One of two sliding bars that move a robot gripper's fingers. Origin: pinion axis, on the guide's floor; X is the travel, with the fingers shut on their load.
- Pinion: module 0.8, 18 teeth, 20°, from Z 1.8 to 9.8. It pushes with 257 N.
- Channel: Y 6.1 to 17.05, roof at Z 10.1, ends on a circle of Ø72.8, corners rounded to R2.7.
- Slot in the roof: 6.1 wide, centred on Y 11.5, from X -13.05 to 32.05; roof 7.9 thick. The slot's ends stop the jaw, which travels from -1 to +24.
- Finger bracket: underside at Z 18.5, with a pocket 20.1 × 6.1 × 1 centred on X -2, Y 11.5; two M3 screws 13 mm apart.
- Finger load: 140 N along X at Z 117.
- Grease, steam and splashes; 6,000 a year.

The finger's pull far above the guide tries to tip the bar, and a long bar resists that best. The channel's back wall is about 64 mm long and the jaw travels 25, so I take 40 mm and round the back corners to clear the ends. The tipping moment, 140 N × 112 mm, then presses with about 390 N at each end.

Bar and post are one piece of 42CrMo4, milled, with the teeth cut afterwards. Fifteen tooth gaps keep the pinion in mesh over the whole travel.

The post is 20 × 6 mm and fills the slot's width with 0.05 mm of play a side. Its weakest section lies beside the screw threads, where the load gives 140 × 104.5 / 272 = 54 MPa. It ends 1 mm inside the bracket's pocket, so the screws carry no shear. Behind the slot, the bar's back runs on as a plain land under the roof. Nickel plating keeps steam off the steel.

The part in CadQuery (millimetres):

```python
"""Jaw rack. Z = 0 lies 103 below the guide's floor; X and Y are as in the brief."""

from math import pi, radians, tan
import cadquery as cq

PITCH = {2.5: 0.45, 3: 0.5, 4: 0.7, 5: 0.8, 6: 1, 8: 1, 16: 1.5}
HEAD_Z = 103
GEAR_MODULE = 0.8
PINION_TEETH = 18
PRESSURE_ANGLE = 20
BACKLASH = 0.06
PINION_R = GEAR_MODULE * PINION_TEETH / 2
RACK_ENDS = (-31.5, 8.5)
RACK_BACK = 17
RACK_H = 10
GUIDE_PLAY = 0.05
JAW_POST, JAW_POST_AT, JAW_SCREWS = (20, 6), (-2, 11.5), 13
BRACKET_Z = 121.5
BRACKET_SINK = 1


def lean(length, angle):
    return length * tan(radians(angle))


def tapped_hole(d, depth):
    """A blind tapped hole down from z = 0, drilled three pitches deeper."""
    core, end = (d - PITCH[d]) / 2, depth + 3 * PITCH[d]
    return (
        cq.Workplane("XZ")
        .polyline([(0, 0), (d / 2, 0), (d / 2, -depth), (core, -depth), (core, -end), (0, -end - 0.6 * core)])
        .close()
        .revolve(360, (0, 0), (0, 1))
    )


POST_SCREWS = [(JAW_POST_AT[0] + x, JAW_POST_AT[1], BRACKET_Z + BRACKET_SINK) for x in (-JAW_SCREWS / 2, JAW_SCREWS / 2)]


def rack_gaps():
    return [(k + 0.5) * pi * GEAR_MODULE for k in range(-12, 3)]


def rack_outline():
    """The bar's back reaches past the slot, so that a plain land runs under the head's roof."""
    (tail, nose), tip = RACK_ENDS, PINION_R - GEAR_MODULE
    return (
        cq.Workplane("XY", origin=(0, 0, HEAD_Z + GUIDE_PLAY))
        .moveTo(tail, tip)
        .lineTo(nose, tip)
        .lineTo(nose, RACK_BACK - 2)
        .radiusArc((nose - 2, RACK_BACK), -2)
        .lineTo(tail + 2, RACK_BACK)
        .radiusArc((tail, RACK_BACK - 2), -2)
        .close()
    )


low, tip, root = HEAD_Z + GUIDE_PLAY, PINION_R - GEAR_MODULE, PINION_R + 1.25 * GEAR_MODULE
half = pi * GEAR_MODULE / 4 + BACKLASH / 2
wide, narrow = half + lean(GEAR_MODULE, PRESSURE_ANGLE), half - lean(1.25 * GEAR_MODULE, PRESSURE_ANGLE)

rack = rack_outline().extrude(RACK_H).faces("|Z").edges().chamfer(0.3)
post = (
    cq.Workplane("XY", origin=(*JAW_POST_AT, low + RACK_H))
    .slot2D(*JAW_POST)
    .extrude(BRACKET_Z + BRACKET_SINK - low - RACK_H)
    .faces(">Z")
    .edges()
    .chamfer(0.3)
)
rack = rack.union(post)

gap = (
    cq.Workplane("XY", origin=(0, 0, low))
    .polyline([(-wide, tip), (wide, tip), (narrow, root), (-narrow, root)])
    .close()
    .extrude(RACK_H)
)
for x in rack_gaps():
    rack = rack.cut(gap.translate((x, 0, 0)))
for at in POST_SCREWS:
    rack = rack.cut(tapped_hole(3, 7).translate(at))

result = rack
```
